A vacuum pump is cooled by air drawn in through a front grille and led back along the ribs of its body by a cowl. We need the fan that moves this air, on the front end of the pump's shaft at 1,420 rpm.

Distances run forward from the shaft's 22 mm shoulder, against which the fan sits:

- Shaft end: 19.9 mm diameter, up to 24 mm. A flat 8.5 mm from the axis starts at 2 mm. An M6 screw with a 22 mm washer clamps the fan.
- Grille: its inner face is at 57.5 mm, with openings between radius 13 and 64 mm.
- Cowl: inside radius 84 mm.
- Pump cover: 3 mm behind the shoulder.
- Ribs: behind the cover, from about radius 65 to 75 mm out to 84 mm.

The room is at 12 to 40 °C, and the pump's metal warms to about 75 °C. The pump runs up to eight hours a day. Yearly quantity: 3,000.

The fan has to take air in at the middle and send it out to ribs that start at about radius 65 to 75 mm. A 116 mm disc closes its back, so the air leaves outwards and passes the disc's edge into the cowl's outer ring. Nine straight radial blades reach 140 mm diameter and 42 mm forward, which leaves 14 mm to the cowl and 15.5 mm to the grille.

The blades are cut back in a cone, from 28 mm diameter at the hub to 70 mm at their front edge. This opens the eye to the air and makes room for washer and screw.

It is moulded in PA6-GF30. Away from the flat, disc and hub walls are 2.5 to 2.8 mm; the blades thin from 2.8 to 1.7 mm so that they draw straight out, and inside corners have 1.25 mm radii. The bore narrows from 20.4 to 20.0 mm towards the front, and its flat drives the fan. The first 2.5 mm are counterbored round, because the shaft's flat only starts at 2 mm.

The hub is 24.5 mm long, 0.5 mm longer than the shaft end. At the same 24 mm, a hub that comes out 0.2 mm short would let the washer stop on the steel, and the fan would have 0.2 mm of play. With 0.2 mm of tolerance each on hub and shaft, the longer hub still stands at least 0.1 mm proud and the washer presses on it. The screw's pull then rests on a ring of plastic at each end. The narrower one, between the counterbore and the edge of the shoulder, is only 0.75 mm wide, about 50 mm². At the 10 N·m usual for M6 the pull would be about 8.3 kN, or 166 MPa, which crushes the hub; the screw must therefore be tightened to only 1.5 N·m, which gives about 1.25 kN and 25 MPa, and be secured with thread lock.

CAD program (build123d, mm):

```python
"""Fan."""

from math import radians, tan
from build123d import *

MOULD_DRAFT = 1
WALL = 2.5
BLEND = WALL / 2
FAN_SHAFT_D = 20
FAN_FLAT = 8.5
SHAFT_FRONT = 44
FAN_Y = 68
HUB_PROUD = 0.5  # the hub stands past the shaft's end, so that the washer clamps it
FAN_R, FAN_DISC_R, FAN_H, FAN_BLADES, FAN_HUB_D = 70, 58, 42, 9, 26
UP, DOWN = (Align.CENTER, Align.CENTER, Align.MIN), (Align.CENTER, Align.CENTER, Align.MAX)


def level(z):
    return Plane.XY.offset(z)


def slope(angle):
    return tan(radians(angle))


def holes(plane, places, d, depth):
    """Holes into the plane; a negative depth goes along its normal."""
    with Locations(plane), Locations(*places):
        Cylinder(d / 2, abs(depth), align=DOWN if depth > 0 else UP, mode=Mode.SUBTRACT)


def turned(*profile):
    """A solid of revolution about z through the points (r, z)."""
    with BuildPart() as part:
        with BuildSketch(Plane.XZ):
            Polygon(*profile, align=None)
        revolve(axis=Axis.Z)
    return part.part


def inside_corners(edges):
    """The hollow edges among these that are longer than two walls are thick."""
    return edges.filter_by(lambda edge: edge.length > 2 * WALL and edge.is_interior)


hub = FAN_Y - SHAFT_FRONT + HUB_PROUD
with BuildPart() as fan:
    Cylinder(FAN_DISC_R, WALL, align=UP)
    Cone(FAN_HUB_D / 2, FAN_HUB_D / 2 - hub * slope(MOULD_DRAFT), hub, align=UP)
    with BuildSketch(), PolarLocations((FAN_R + 11.5) / 2, FAN_BLADES):
        Rectangle(FAN_R - 11.5, 2.8)
    extrude(amount=FAN_H, taper=0.75)
    add(turned((0, hub), (FAN_HUB_D / 2 + 1, hub), (FAN_R / 2, FAN_H), (0, FAN_H)), mode=Mode.SUBTRACT)  # eye
    fillet(inside_corners(fan.edges()), BLEND)
    with BuildSketch():  # bore with the driving flat
        Circle(FAN_SHAFT_D / 2 + 0.2)
        with Locations((FAN_FLAT + 0.27, 0)):
            Rectangle(5, FAN_SHAFT_D, align=(Align.MIN, Align.CENTER), mode=Mode.SUBTRACT)
    extrude(amount=hub, taper=0.52, mode=Mode.SUBTRACT)
    holes(level(0), [(0, 0)], FAN_SHAFT_D + 0.5, -2.5)

result = fan.part
```
